A robot's face fills a window in the front of its head, in a contrasting colour, and two sensor cans look through it as eyes. The datum is the head's centre line at its underside, with y back. The window is 49 mm wide, runs from z 5.2 to the open rim at z 30, and has its lower corners cut by 2.5 mm. The head's wall lies between y -27.5 and -25.7. Behind it, rails leave a gap of 1.2 mm at each side, and a lid closes the top. The cans are 16 mm across, at x ±13 and z 19, and are pushed in from behind. There is no load but a child's finger. Allow for 150 a year.

With a gap behind the wall and a rim that is open until the lid goes on, the face can slide in from above and needs no screws or glue. A flange 1 mm thick reaches 1 mm past the window at the sides and chin and runs in the 1.2 mm gap. The lid then shuts it in.

The front part fills the window with 0.1 mm of play and stops 0.3 mm behind the head's surface, so a small mismatch shows as a shadow line and not as a step.

The eye holes are 16.4 mm, with a 0.4 mm chamfer at the back to lead the cans in. The plate is printed in cream PLA, flat on its flange, so the stepped outline needs no support.

CAD program (build123d, mm):

```python
"""Face plate."""

from math import sqrt
from build123d import *

WALL = 1.8
SLIP = 0.2
LEAD_IN = 0.4
TORSO_D = 55
INSIDE_Y = TORSO_D / 2 - WALL
LID_Z = 30
FACE_W, FACE_Z, FACE_CORNER, FACE_SUNK = 49, 5.2, 2.5, 0.3
FACE_FLANGE, FACE_FLANGE_T = 1, 1
EYE_PITCH = 26
EYE_Z = 19
CAN_D = 16
UP = (Align.CENTER, Align.CENTER, Align.MIN)
CUT = Mode.SUBTRACT


def about(width, middle=0):
    return middle - width / 2, middle + width / 2


def bore(d, start, way, depth):
    with Locations(Plane(start, z_dir=way)):
        Cylinder(d / 2, depth, align=UP, mode=CUT)


def mouth(d, start, way):
    """The lead-in chamfer of a bore."""
    with Locations(Plane(start, z_dir=way)):
        Cone(d / 2 + LEAD_IN, d / 2, LEAD_IN, align=UP, mode=CUT)


def front_plane(y):
    """x and z as in the piece; it faces forward."""
    return Plane.XZ.offset(-y)


def face_outline(grow):
    """The face's window, grown at its sides and chin; it is open toward the lid."""
    with BuildSketch() as outline:
        with Locations((0, FACE_Z - grow)):
            Rectangle(FACE_W + 2 * grow, LID_Z - FACE_Z + grow, align=(Align.CENTER, Align.MIN))
        chamfer(outline.vertices().group_by(Axis.Y)[0], FACE_CORNER + grow * (2 - sqrt(2)))
    return outline.sketch


with BuildPart() as face:
    extrude(front_plane(-INSIDE_Y + SLIP / 2) * face_outline(-SLIP / 2), WALL - FACE_SUNK + SLIP / 2)
    extrude(front_plane(-INSIDE_Y + SLIP / 2) * face_outline(FACE_FLANGE), -FACE_FLANGE_T)
    for x in about(EYE_PITCH):
        back = (x, -INSIDE_Y + SLIP / 2 + FACE_FLANGE_T, EYE_Z)
        bore(CAN_D + 2 * SLIP, back, (0, -1, 0), 2 * WALL)
        mouth(CAN_D + 2 * SLIP, back, (0, -1, 0))

result = face.part
```
